I need a small spring that turns a knob on its rod so that the knob's lever always rests on a setting screw. Seen from above, the lever comes to the screw anticlockwise. The screw bears 16 mm from the rod's axis, and 3 N there is enough. The lever can be pushed back 39 degrees from the screw, and the spring must survive that.

Zero is the top face of the head that carries the rod. The rod is 9.96 mm thick. The knob sits on the head and has a pocket round the rod, 15 mm across and 8 mm high, where the spring must live out of the dust. Head and knob can each have one small hole, up to 4 mm deep, wherever the spring wants to be held. The knob goes on from above, over the spring. Yearly need: 100.

A torsion coil round the rod fits the ring-shaped pocket and turns the knob directly. It is coiled from 1 mm spring steel wire on a 6.5 mm mean radius. That leaves 1 mm to the rod and 0.5 mm to the pocket's wall.

Four turns at 1.3 mm pitch stand 6.2 mm high, in the middle of the 8 mm pocket. The coils do not touch, so they do not rub.

The rate is 206,000 × 1⁴ / (10.8 × 13 × 4) = 367 N mm a turn, about 1 N mm a degree. The lever needs 3 × 16 = 48 N mm, so the spring must be turned about 50 degrees from its free shape when fitted. The model shows it as fitted. Free, its upper leg stands about 50 degrees further anticlockwise, and the coil has 4.14 turns of 12.6 mm mean diameter. Wound as drawn, it would not press on the screw at all. Pushed back another 39 degrees it gives about 90 N mm, or some 920 MPa in the wire, which spring steel of this size stands. The coil is right-handed, so this load opens it, to 14.4 mm outside, and 0.3 mm is left to the pocket's wall. A coil bears opening less well than closing, so it must be tempered after winding; 920 MPa is then still under half the wire's strength of about 2,000 MPa.

Each end bends upright into a leg that reaches 2.5 mm into its hole, one in the head and one in the knob. The knob drops over the upper leg, is turned about 50 degrees clockwise against the spring, and is held there until its lever rests on the screw.

The model, in FreeCAD:

```python
"""Follower spring, drawn as fitted; free, its upper leg stands about 50 degrees further anticlockwise. Turns the lever against the setting screw; one leg stands in the head, one in the knob."""

import math

import FreeCAD as App
import Part
from FreeCAD import Vector

SPRING_WIRE, SPRING_R, SPRING_TURNS, SPRING_PITCH, SPRING_LEG, SPRING_BEND = 1, 6.5, 4, 1.3, 2.5, 1
SPRING_POCKET_H = 8
SPRING_Z = (SPRING_POCKET_H - SPRING_TURNS * SPRING_PITCH) / 2

rise = math.atan2(SPRING_PITCH, 2 * math.pi * SPRING_R)
lean = 2 * math.atan2(1 - math.sin(rise), math.cos(rise)) - rise
bend = Vector(0, math.cos(rise), 1 - math.sin(rise)) * SPRING_BEND
leg = Vector(0, math.cos(lean), math.sin(lean)) * (SPRING_LEG + SPRING_Z - SPRING_BEND)

# from the coil's end to the middle of the bend's arc
quarter = (lean - rise) / 4
half_bend = Vector(0, math.cos(rise + quarter), math.sin(rise + quarter)) * (bend.Length / 2 / math.cos(quarter))

bottom = Vector(SPRING_R, 0, SPRING_Z)
top = Vector(SPRING_R, 0, SPRING_Z + SPRING_TURNS * SPRING_PITCH)
coil = Part.makeHelix(SPRING_PITCH, SPRING_TURNS * SPRING_PITCH, SPRING_R)
coil.translate(Vector(0, 0, SPRING_Z))

wire = Part.Wire(
    [
        Part.LineSegment(bottom - bend - leg, bottom - bend).toShape(),
        Part.Arc(bottom - bend, bottom - half_bend, bottom).toShape(),
        *coil.Edges,
        Part.Arc(top, top + half_bend, top + bend).toShape(),
        Part.LineSegment(top + bend, top + bend + leg).toShape(),
    ]
)

profile = Part.Wire([Part.Circle(bottom - bend - leg, leg, SPRING_WIRE / 2).toShape()])
spring = wire.makePipeShell([profile], True, False)

result = spring
Part.show(result)
```
